Design the piece that hangs a drive thruster on an underwater vehicle's frame and lets it off again with one screw. Take x along the rods, y up and z inboard from the thruster's mounting face, which reaches to about y ±10.8 and has pilot holes for 2.9 mm screws at x ±11, y ±7. Two 4 mm rods run at y ±6.75, z 9, and the hull begins at z 14. A clamp piece stays on the rods, filling z 6 to 13.4 from y -14 to 6.25; its tongue, 12 mm wide with its top at y -7.25, reaches out to z 0.3 and takes an M3 x 30 screw upward at x 0, z 3.3, tightened to 200 N. Frame parts leave 42 mm along x, which the clamp piece fills. Thrust is 14 N along the rods, either way, 51 mm outboard of them. Pool and sea water; 200 a year.

The bracket should hook on from outboard and be gripped by the one screw. Its nut slot, cross holes and hooked section would need several set-ups to mill, so it is printed in nylon powder.

A 6 mm web lies on the thruster. Above the clamp piece it grows into a hook that reaches z 13.4, short of the hull at z 14. The hook's seat sinks 1.5 mm over the upper rod, so lifting the bracket 2 mm frees it.

The screw rises through the web into a nut held in a 5.7 mm wide slot. The thruster's face covers the slot's lower 1.8 mm, which keeps the nut in. A 12.3 mm notch below clears the tongue.

Four screws sit in 6.4 mm recesses with 3 mm of nylon under each head; the upper recesses run out through the hook for the key. At 41.4 mm long the bracket has 0.3 mm at each end, but the notch has only 0.15 mm on each side of the tongue. Thrust that overcomes the grip is so stopped by the tongue, and the clamp piece passes it to the frame.

The part in build123d (millimetres):

```python
"""Drive bracket."""

from build123d import *

ROD_D = 4
ROD_X = 45
ROD_Z = 6.75
BRACKET_WEB, BRACKET_T = 6, 3  # the upstand, and what is left of it under a sunk screw head
BRACKET_INNER_X, BRACKET_LOW, BRACKET_HIGH, BRACKET_R, BRACKET_LEAD = 40.6, -12, 14.5, 1.5, 0.6
BRACKET_HOLE, BRACKET_COUNTERBORE = 3.4, 6.4
DRIVE_BRACKET_LENGTH = 42
KEEPER_LOW, KEEPER_GAP, KEEPER_PLAY = -14, 1, 0.3  # the keeper lies between the rods and round the lower one; its gaps stay open when it grips
TONGUE_W, TONGUE_GAP = 12, 2  # the keeper's lower jaw reaches under the bracket
KEEPER_SCREW, KEEPER_SCREW_LENGTH, KEEPER_NUT_Z, NUT_SLOT = 3.3, 30, 9, (5.7, 4.3, 6.6)  # M3, at this distance from the block
THRUSTER_X = 96
THROAT_Z = -10
BLOCK_X = 42
BLOCK_SCREW_Y = 7
BLOCK_SCREW_Z = (0, 22)
BRACKET_DEPTH, BRACKET_ROD = THRUSTER_X - BLOCK_X - BRACKET_INNER_X, THRUSTER_X - BLOCK_X - ROD_X
TONGUE_TOP = -ROD_Z - KEEPER_GAP / 2
BOTTOM = (Align.CENTER, Align.CENTER, Align.MIN)
TOP = (Align.CENTER, Align.CENTER, Align.MAX)
BLOCK_POINTS = [(side * BLOCK_SCREW_Y, z) for z in BLOCK_SCREW_Z for side in (-1, 1)]


def corners_near(sketch, points):
    return [sketch.vertices().sort_by_distance((x, y, 0))[0] for x, y in points]


def keeper_seat():
    """Under the keeper's tongue, where the screw's head bears; z points down."""
    return Plane.XZ.offset(-KEEPER_LOW).location * Pos(0, KEEPER_SCREW)


length = DRIVE_BRACKET_LENGTH
top = BRACKET_HIGH
sunk = [(z - THROAT_Z - DRIVE_BRACKET_LENGTH / 2, y) for y, z in BLOCK_POINTS]
proud = ()

jaw = ROD_Z + KEEPER_GAP / 2
with BuildPart() as piece:
    with BuildSketch(Plane.YZ) as section:
        with Locations((BRACKET_LOW, 0)):
            Rectangle(top - BRACKET_LOW, BRACKET_WEB, align=Align.MIN)
        with Locations((jaw, 0)):
            Rectangle(BRACKET_HIGH - jaw, BRACKET_DEPTH, align=Align.MIN)
        fillet(corners_near(section, [(BRACKET_HIGH, BRACKET_DEPTH)]), BRACKET_R)
        chamfer(corners_near(section, [(jaw, BRACKET_DEPTH), (BRACKET_LOW, BRACKET_WEB)]), BRACKET_LEAD)
        with Locations((ROD_Z, BRACKET_ROD)):
            Circle(ROD_D / 2, mode=Mode.SUBTRACT)
    extrude(amount=length / 2 - KEEPER_PLAY, both=True)
    with Locations((0, TONGUE_TOP + TONGUE_GAP, 0)):
        Box(TONGUE_W + KEEPER_PLAY, BRACKET_DEPTH, BRACKET_DEPTH, align=(Align.CENTER, Align.MAX, Align.MIN), mode=Mode.SUBTRACT)
    with Locations((0, KEEPER_NUT_Z, 0)):  # holds the nut
        Box(*NUT_SLOT, align=(Align.CENTER, Align.MIN, Align.MIN), mode=Mode.SUBTRACT)
    with Locations(keeper_seat()):
        Cylinder(BRACKET_HOLE / 2, KEEPER_SCREW_LENGTH + 1, align=TOP, mode=Mode.SUBTRACT)
    with Locations(*sunk, *proud):
        Hole(BRACKET_HOLE / 2)
    with Locations(*[(x, y, BRACKET_T) for x, y in sunk]):
        Cylinder(BRACKET_COUNTERBORE / 2, BRACKET_DEPTH, align=BOTTOM, mode=Mode.SUBTRACT)

result = piece.part
```
